- Job: stands under one leg of a robot's welded pedestal and ties it to a concrete floor.
- Leg: square box section of mild steel, 140 mm outside with 12 mm corner radii, upright on the middle of the part.
- Floor: four M20 anchors, which a fitter tightens with a 30 mm socket beside the leg.
- Load: when the robot stops on its brakes, the leg pulls up with as much as 80 kN, shared by the anchors.
- Room: no more than 190 mm from the leg's centre to any side.
- Surroundings: cement dust and wet cleaning; people walk past it.
- Number: 1,200 a year.

The leg's pull has to reach four anchors outside it, so this is a plate in bending. I set the anchors at 98 mm from the centre both ways, on the diagonals. There they stand about 45 mm from the leg's rounded corner, which leaves room for the socket.

The weakest section runs across a corner of the plate, past the leg's corner, and is about 166 mm wide. One anchor's 20 kN on 45 mm bends it with 81 MPa at 20 mm thickness. At 12 mm it would be 226 MPa, hardly under the 235 of S235, so I take 20.

A 250 mm square leaves 27 mm from hole centre to edge. The holes are 22 mm, to forgive drilling in concrete, and the corners have R15 for passing shoes. S235 welds to the leg without preheating. The outline and all four holes come from one laser cut, with nothing left to drill.

The part in OpenSCAD (millimetres):

```openscad
// Foot.

$fn = 96;

foot = 250;
foot_t = 20;
foot_anchors = corners(98, 98);
eps = 0.01;

function corners(x, y) = [[x, y], [-x, y], [-x, -y], [x, -y]];

module rounded_square(size, r) {
    offset(r = r)
        square(size - 2 * r, center = true);
}

module holes(spots, d, h) {
    for (p = spots)
        translate([p[0], p[1], -eps])
            cylinder(d = d, h = h + 2 * eps);
}

difference() {
    linear_extrude(height = foot_t)
        rounded_square(foot, 15);
    holes(foot_anchors, 22, foot_t);
}
```
